This part stores the energy of a flywheel module. It turns about an upright axis at 36,000 rpm in vacuum, is proof-spun at 110%, and passes up to 100 N m. Alone it must have an inertia of at least 0.6 kg m².

Heights count from its lower end. A touchdown journal of 29.5 mm runs up to 25.5; a steel ring of 38 mm bore sits from 32 to 53, others of 44 mm bore from 64 to 124, all held by friction. From 441 upward a sleeve, 94 mm outside, takes the torque in an 80 mm socket 46 deep, where magnets begin at 486. An M10 screw closes the lower end. The body may use a 248 mm bore between heights 139 and 432, the shaft below one of 54. It loses heat only by radiation, and no air may stay trapped. We need 300 a year.

Inertia grows with the fourth power of radius, so the body fills the bore to 240 mm and leaves 4 mm all round. Its 254 mm length gives 0.65 kg m².

The rim runs at 452 m/s, which puts about 0.43ρv² = 685 MPa on the centre. A through bore would double that, so the body is solid. Remelted H13 hardens right through this section in a gas quench, to a core yield of 1,200 MPa.

The hub is turned from a forged round, and its seats are ground between centres. These need 60° cones, which a sharp M10 mouth and a plain lead-in of 0.5 by 1 mm, at 53°, don't give. So the M10 hole has a 60° countersink 15 mm across, and the mouth of the upper bore a 60° chamfer to 52 mm. Undercuts at the shoulders let the wheel run out. The upper spigot is 80.18 mm for a 0.18 mm shrink fit. It is bored to 50 mm, so that it swells with the sleeve at speed and keeps its grip. Two 3 mm holes vent that hollow. In a plain blind M10 hole, 21 mm deep, the screw would trap air at the bottom. So the 8.5 mm core is drilled on to 31 mm, and a 2 mm hole runs right across it at height 29, between the journal and the 38 mm ring. A slot across the lower end face, 2 mm wide and 0.8 mm deep, lets the air out of the countersink. A blackened surface radiates the heat.

The model, in FreeCAD:

```python
"""Hub. Its lower end, from which the brief counts heights, is at z = 21.75."""

import math
import FreeCAD as App
import Part
from FreeCAD import Vector

PITCH = {3: 0.5, 4: 0.7, 5: 0.8, 6: 1, 8: 1.25, 10: 1.5, 12: 1.75, 16: 2, 20: 2.5}
SHRINK = 0.06
SLEEVE_SHRINK = 0.18  # fitted at 310 C; 0.10 is left at 110% speed, enough for the grinding's scatter and a sleeve 75 K warmer than its spigots
HUB_D, HUB_LOW, HUB_HIGH, HUB_CONE = 240, 184, 438, 9
SLEEVE_D, SLEEVE_Z, SPIGOT_D, SPIGOT = 94, 463, 80, 45
SPIGOT_BORE, SPIGOT_FLOOR = 50, 6  # bore and its floor radius: hollow spigots swell with the sleeve at speed and keep their grip
HUB_VENT_D, HUB_VENT_Z, HOLLOW_Z = 3, SLEEVE_Z - 4, SLEEVE_Z - 8  # two vents let the pump empty the hollow under the magnets
UNDERCUT = (0.3, 2.5, 0.6)
TARGET_THREAD = (10, 18)
TARGET_VENT = (2, 29, 31)  # cross hole, its height and the core's depth from the lower end: no air stays trapped behind the screw
CENTRE_D, BORE_CENTRE_D, CENTRE_SLOPE = 15, 52, math.sqrt(3)  # 60 degree centres for grinding: across at the M10 hole and at the upper bore, depth to radius
CENTRE_SLOT = (2, 0.8)  # wide and deep, across the lower end face: vents the centre under the screw
CORE_Z = SLEEVE_Z + SPIGOT
LOWER_BEARING = 116
DROP = 0.25
TARGET_L = 36
THRUST_T = 12
TARGET_SEAT = 44
THRUST = TARGET_L / 2 + THRUST_T
SENSE_D = 48
SENSE_SEAT = 38
SENSE_Z = 41
BALL_BORE = 30
BALL_W = 13
BALL_Z = 69
BALL_END = BALL_Z + 2 * BALL_W
FLOAT_SHIM = (28, 10.1, 1)


def core_size(d):
    return round(d - PITCH[d] + 0.01, 1)


def tap(d, mouth, end, core_end):
    """Blind tapped hole, upward on the axis; the core is drilled further, to its own end."""
    at = Vector(0, 0, mouth)
    return [Part.makeCylinder(d / 2, end - mouth, at),
            Part.makeCylinder(core_size(d) / 2, core_end - mouth, at)]


def turned(*profile):
    """A profile of (radius, z) revolved about z; a third number rounds that corner, which must be square."""
    points = [Vector(corner[0], 0, corner[1]) for corner in profile]
    edges, start = [], points[0]
    for i in range(1, len(profile)):
        p = points[i]
        if len(profile[i]) > 2:
            size = profile[i][2]
            u = (points[i - 1] - p).normalize()
            v = (points[i + 1] - p).normalize()
            a, b = p + u * size, p + v * size
            middle = p + (u + v) * (size * (1 - math.sqrt(0.5)))
            edges.append(Part.LineSegment(start, a).toShape())
            edges.append(Part.Arc(a, middle, b).toShape())
            start = b
        else:
            edges.append(Part.LineSegment(start, p).toShape())
            start = p
    edges.append(Part.LineSegment(start, points[0]).toShape())
    return Part.Face(Part.Wire(edges)).revolve(Vector(0, 0, 0), Vector(0, 0, 1), 360)


def shaft_seat(d, shoulder, end):
    """A ground seat, from the undercut at its shoulder to the lead-in at its end."""
    r, way, (deep, wide, corner) = d / 2, math.copysign(1, end - shoulder), UNDERCUT
    return [(r - deep, shoulder, corner), (r - deep, shoulder + way * wide / 2), (r, shoulder + way * wide), (r, end - way), (r - 0.5, end)]


def shaft_seats(middle, way, shoulder, end):
    """Outward from a bearing's middle: seats of the 44 mm and the 38 mm rings, then the touchdown journal."""
    steps = [middle + way * z for z in (-THRUST, SENSE_Z, shoulder, end)]
    return list(zip((TARGET_SEAT + SHRINK, SENSE_SEAT + SHRINK, BALL_BORE - 2 * DROP), steps, steps[1:]))


def spigot_hollow(mouth, floor):
    r, centre = SPIGOT_BORE / 2, BORE_CENTRE_D / 2
    return [(centre, mouth), (r, mouth + math.copysign((centre - r) * CENTRE_SLOPE, floor - mouth)), (r, floor, SPIGOT_FLOOR)]


JOURNAL_END = BALL_END + DROP - FLOAT_SHIM[2]
HUB_TAIL = LOWER_BEARING - JOURNAL_END
HUB_VENTS, HUB_VENT_L = (Vector(0, 1, 0), Vector(0, -1, 0)), (SLEEVE_D - SPIGOT_BORE) / 2 + HUB_VENT_D
HUB_SPIGOT, HUB_SEATS = (SPIGOT_D + SLEEVE_SHRINK, SLEEVE_Z, CORE_Z), shaft_seats(LOWER_BEARING, -1, BALL_Z - DROP, JOURNAL_END)

# The steel is remelted H13, which hardens through this section in a gas quench
r, neck, foot, crown = HUB_D / 2, SENSE_D / 2, HUB_LOW - HUB_CONE, HUB_HIGH + HUB_CONE
tail = [corner for seat in HUB_SEATS for corner in shaft_seat(*seat)]
hub = turned((0, HUB_TAIL), *tail[::-1], (neck, LOWER_BEARING + THRUST), (neck, foot, 4), (55, foot), (r - 3, HUB_LOW - 3), (r, HUB_LOW), (r, HUB_HIGH),
             (r - 3, HUB_HIGH + 3), (60, crown), (SLEEVE_D / 2, crown, 8), (SLEEVE_D / 2, SLEEVE_Z), *shaft_seat(*HUB_SPIGOT), *spigot_hollow(CORE_Z, HOLLOW_Z), (0, HOLLOW_Z))
for out in HUB_VENTS:
    inner = out * (SLEEVE_D / 2 - HUB_VENT_L) + Vector(0, 0, HUB_VENT_Z)
    hub = hub.cut(Part.makeCylinder(HUB_VENT_D / 2, HUB_VENT_L + 1, inner, out))  # 1 mm proud of the surface
(vent_d, vent_z, core_l), (slot_w, slot_deep) = TARGET_VENT, CENTRE_SLOT
hub = hub.cut(tap(TARGET_THREAD[0], HUB_TAIL, HUB_TAIL + TARGET_THREAD[1], HUB_TAIL + core_l))  # takes a lifting eye until the M10 screw is fitted
hub = hub.cut(Part.makeCone(CENTRE_D / 2, 0, CENTRE_D / 2 * CENTRE_SLOPE, Vector(0, 0, HUB_TAIL)))
hub = hub.cut(Part.makeCylinder(vent_d / 2, SENSE_D, Vector(0, -SENSE_D / 2, HUB_TAIL + vent_z), Vector(0, 1, 0)))
hub = hub.cut(Part.makeBox(slot_w, BALL_BORE, slot_deep + 1, Vector(-slot_w / 2, -BALL_BORE / 2, HUB_TAIL - 1)))  # from 1 mm below the end face

result = hub
Part.show(result)
```
